- Job: hold a flexible LED strip behind the opal lens at each corner of a robot's base, so that the lens glows evenly.
- Strip: 125 × 8 × 1.5 mm, 15 LEDs, 1.2 W, self-adhesive.
- Datum: the upright axis of the rounded corner, at the strip's mid-height.
- The lens's inner face lies 78.4 mm from the axis round the corner, and runs on flat past it. At the strip's height the lit window starts 41 mm along the flat.
- Fixing: two screw bosses for 2.9 mm tapping screws, 15 mm along the flat from the axis and 19 mm above and below the datum. Their tips are 69 mm out from the axis.
- Two corners are left-handed and two right-handed.
- Indoors, with knocks from trolleys.
- Number: 12,000 a year.

Even light needs a constant distance from LED to lens. The carrier is therefore a band that runs 42 mm flat and then follows the corner at a radius of 61 mm. With the strip on it, the LEDs stand 15.9 mm behind the lens, nearly twice their 8.3 mm pitch, so the dots blend.

The boss tips lie 8 mm further out than the band. Two ears, 10 mm wide, are cranked outward to reach them.

The part is the same above and below its middle, so turned over it fits the other hand. One injection mould then serves all four corners.

It is ABS, 2 mm thick. The band is 14 mm high, and the part is 46 mm high over its ears. The curve stops after 78 degrees, 12 short of lying along the draw, so the part leaves the mould without a slide. Its upper and lower edges have 0.7 degrees of draft.

The model, in OpenSCAD:

```openscad
// Light carrier. Holds an LED strip at an even distance behind its lens; turned over, it fits the other hand.

$fn = 96;
eps = 0.01;

BOTH = [-1, 1];
CLEAR_3 = 3.4;  // ISO 273 clearance hole
WIDTH = 420;
LED_STRIP = 125;  // length
LED_R = 61;
LED_FLAT = 42;
// the strip's carrier: height and thickness; its ears, inward of the corner, off its middle, and cranked outward
LED_BAND = [14, 2];
LED_EAR = [15, 19];
LED_CRANK = 8;

high = LED_BAND[0];
t = LED_BAND[1];
ear_width = 10;
draft = 0.7 / LED_R;  // the band gets lower towards the back, at its top and its bottom

function unit(v) = v / norm(v);
function left(v) = [-v[1], v[0]];

// One bend's arc, on the left (side = 1) or right (side = -1) of the middle line.
function bend(p, a, b, t, r, side) =
    let (turn = sign(a[0] * b[1] - a[1] * b[0]),
         centre = p + turn * left(a + b) * (r + t / 2) / (1 + a * b),
         radius = r + t / 2 - side * turn * t / 2,
         start = atan2(a[1], a[0]) - turn * 90,
         sweep = turn * acos(a * b),
         steps = ceil($fn * abs(sweep) / 360))
    [for (i = [0:steps])
        let (angle = start + sweep * i / steps)
        centre + radius * [cos(angle), sin(angle)]];

function wall_side(line, t, r, side) =
    let (n = len(line),
         ways = [for (i = [0:n - 2]) unit(line[i + 1] - line[i])])
    concat(
        [line[0] + side * t / 2 * left(ways[0])],
        [for (i = [1:n - 2]) each bend(line[i], ways[i - 1], ways[i], t, r, side)],
        [line[n - 1] + side * t / 2 * left(ways[n - 2])]
    );

// Section of a wall t thick along a middle line, with inside radius r at each bend.
module folded(line, t, r) {
    back = wall_side(line, t, r, 1);
    polygon(concat(
        wall_side(line, t, r, -1),
        [for (i = [len(back) - 1:-1:0]) back[i]]
    ));
}

module slot(r, flat) {
    hull()
        for (x = [-flat, 0])
            translate([x, 0])
                circle(r, $fn = 360);
}

// A wall between two radii that follows the front right corner, about the corner's centre, as far as the LED strip goes.
module corner_band(r0, r1, flat, height) {
    reach = LED_R * cos((LED_STRIP - LED_FLAT) / LED_R * 180 / PI);
    linear_extrude(height, center = true)
        intersection() {
            difference() {
                slot(r1, flat);
                slot(r0, flat);
            }
            translate([-flat, -reach - WIDTH])
                square(WIDTH);
        }
}

// The room between the band's drafted top and bottom.
module drafted_pad() {
    front = -LED_R - 1;
    near = high / 2 + draft;
    far = high / 2 - draft * LED_R;
    rotate([90, 0, 90])
        linear_extrude(WIDTH, center = true)
            polygon([[front, -near], [0, -far], [0, far], [front, near]]);
}

module ears() {
    ear = [for (p = [[0, high / 2],
                     [LED_CRANK, high / 2 + LED_CRANK],
                     [LED_CRANK, LED_EAR[1] + 4]])
        [t / 2 - LED_R - p[0], p[1]]];
    line = concat([for (i = [2:-1:0]) [ear[i][0], -ear[i][1]]], ear);
    translate([-LED_EAR[0], 0, 0])
        rotate([90, 0, 90])
            linear_extrude(ear_width, center = true)
                folded(line, t, 1);
}

difference() {
    union() {
        intersection() {
            corner_band(LED_R - t, LED_R, LED_FLAT, high + 2);
            drafted_pad();
        }
        ears();
    }
    for (k = BOTH)
        translate([-LED_EAR[0], -LED_R - LED_CRANK - eps, k * LED_EAR[1]])
            rotate([-90, 0, 0])
                cylinder(d = CLEAR_3, h = t + 2 * eps);
}
```
